This part joins a gearbox to a belt pulley and carries one of the pulley's two bearings. Datum: shaft axis, with z 0 on the gearbox face; the belt leaves toward -y.

- Gearbox: 60 round, pilot 40 x 3, four M5 threads on a 52 circle at 45°.
- Bearing 6805, 25 x 37 x 7, at z 5 to 12.
- Pulley: 54 over its flanges, z 14 to 54.
- A cheek plate with the second bearing lies on the plane z 58, and behind it a steel beam. Two M8 screws run through to the beam at x 0, y 50 and 80. Two 8 mm dowels, 13 mm deep here, sit at x ±11, y 65. Two M6 screws hold the cheek at x ±24, y 45.

The bearing takes 1.6 kN toward -y, the gearbox 24 N m. 12 a year.

The belt must leave freely toward -y, so all that reaches from gearbox to cheek stands on the other side. That makes an L: a 12 mm floor under the pulley and a boss from y 34 to 95, up to z 58. The pulley's flange clears the boss by 34 - 27 = 7 mm.

The floor's thickness adds up from both faces: 3.5 mm for the pilot, 7 mm for the bearing, and between them a 1.5 mm lip with a 33 mm bore that stops the outer ring. The gearbox screws are countersunk to stay clear of the pulley.

Through the bearing seat about 390 mm² remain, so 1.6 kN makes 4 MPa. Alignment matters more than strength. I saw 6061-T6 bar at least 3 mm over in each direction and mill it to 130 x 70 x 58, boring pilot and seat on one axis from both sides.

The model, in build123d:

```python
"""Drive block. The reducer's face lies on z = 0, the cheek on the top of the boss."""

from build123d import *

PITCH = {3: 0.5, 4: 0.7, 5: 0.8, 6: 1, 8: 1.25, 10: 1.5, 16: 2}
TAP_DRILL = {3: 2.5, 4: 3.3, 5: 4.2, 6: 5, 8: 6.8, 10: 8.5, 16: 14}
CLEAR = {3: 3.4, 4: 4.5, 5: 5.5, 6: 6.6, 8: 9, 10: 11}
SUNK_HEAD = 2.24  # ISO 10642: head diameter over thread diameter
PRESS, SLIP, REAM_STOCK, LEAD_IN = -0.02, 0.02, 0.2, 0.5  # dowel holes over their dowel's size, bored seats over their pilot's or bearing's, what the drill leaves for the reamer; chamfer at a seat's mouth
DRIVE_BLOCK, DRIVE_FLOOR, DRIVE_FRONT, DRIVE_STEP, DRIVE_SCREWS = (58, 130, 70), 12, -35, 34, (50, 80)
CHEEK, CHEEK_SCREWS, DRIVE_DOWELS, DRIVE_DOWEL, DOWEL_IN_BEAM = 15, (24, 45), (11, 65), (8, 40), 12
HUB_BEARING = (25, 37, 7)
HUB_LIP = 33
GEAR_PILOT = 40
PILOT_DEEP = 3.5
GEAR_CIRCLE = 52
FLIP = Rot(180, 0, 0)
CUT = Mode.SUBTRACT


def both(half):
    return (-half, half)


def block(x, y, z, mode=Mode.ADD):
    with Locations((min(x), min(y), min(z))):
        Box(abs(x[1] - x[0]), abs(y[1] - y[0]), abs(z[1] - z[0]), align=Align.MIN, mode=mode)


def disc(d, z0, z1, mode=Mode.ADD):
    with Locations((0, 0, (z0 + z1) / 2)):
        Cylinder(d / 2, abs(z1 - z0), mode=mode)


def bore(d, depth):
    disc(d, -depth, 0, CUT)


def tapped(d, depth):
    """A blind thread, with its core drilled three pitches deeper."""
    bore(d, depth)
    bore(TAP_DRILL[d], depth + 3 * PITCH[d])


def sunk_bore(d, head, depth):
    bore(d, depth)
    Cone(d / 2, head / 2, (head - d) / 2, align=(Align.CENTER, Align.CENTER, Align.MAX), mode=CUT)


def countersunk(d, depth):
    sunk_bore(CLEAR[d], SUNK_HEAD * d, depth)


def seat_bore(d, depth):
    sunk_bore(d, d + 2 * LEAD_IN, depth)


def reamed(d, depth):
    """A blind hole for a dowel, drilled a little deeper than it is reamed."""
    bore(d, depth)
    bore(round(d) - REAM_STOCK, depth + 0.5)


GEAR_HOLES = [Rot(0, 0, 45 + 90 * k) * Pos(GEAR_CIRCLE / 2, 0) for k in range(4)]
DRIVE_PINS = [Pos(x, DRIVE_DOWELS[1]) for x in both(DRIVE_DOWELS[0])]
CHEEK_HOLES = [Pos(x, CHEEK_SCREWS[1]) for x in both(CHEEK_SCREWS[0])]
HUB_SEAT, DOWEL_IN_BLOCK = HUB_BEARING[1] + SLIP, DRIVE_DOWEL[1] - CHEEK - DOWEL_IN_BEAM

with BuildPart() as piece:
    block(both(DRIVE_BLOCK[2] / 2), (DRIVE_FRONT, DRIVE_FRONT + DRIVE_BLOCK[1]), (0, DRIVE_BLOCK[0]))
    block(both(DRIVE_BLOCK[2]), (DRIVE_FRONT, DRIVE_STEP), (DRIVE_FLOOR, DRIVE_BLOCK[0]), CUT)
    with Locations(FLIP):
        seat_bore(GEAR_PILOT + SLIP, PILOT_DEEP)
        bore(HUB_LIP, DRIVE_FLOOR)
    with Locations((0, 0, DRIVE_FLOOR)):
        seat_bore(HUB_SEAT, HUB_BEARING[2])
        with Locations(*GEAR_HOLES):
            countersunk(5, DRIVE_FLOOR)
    with Locations((0, 0, DRIVE_BLOCK[0])):
        with Locations(*((0, u) for u in DRIVE_SCREWS)):
            bore(CLEAR[8], DRIVE_BLOCK[0])
        with Locations(*DRIVE_PINS):
            reamed(DRIVE_DOWEL[0] + PRESS, DOWEL_IN_BLOCK)
        with Locations(*CHEEK_HOLES):
            tapped(6, 12)

result = piece.part
```
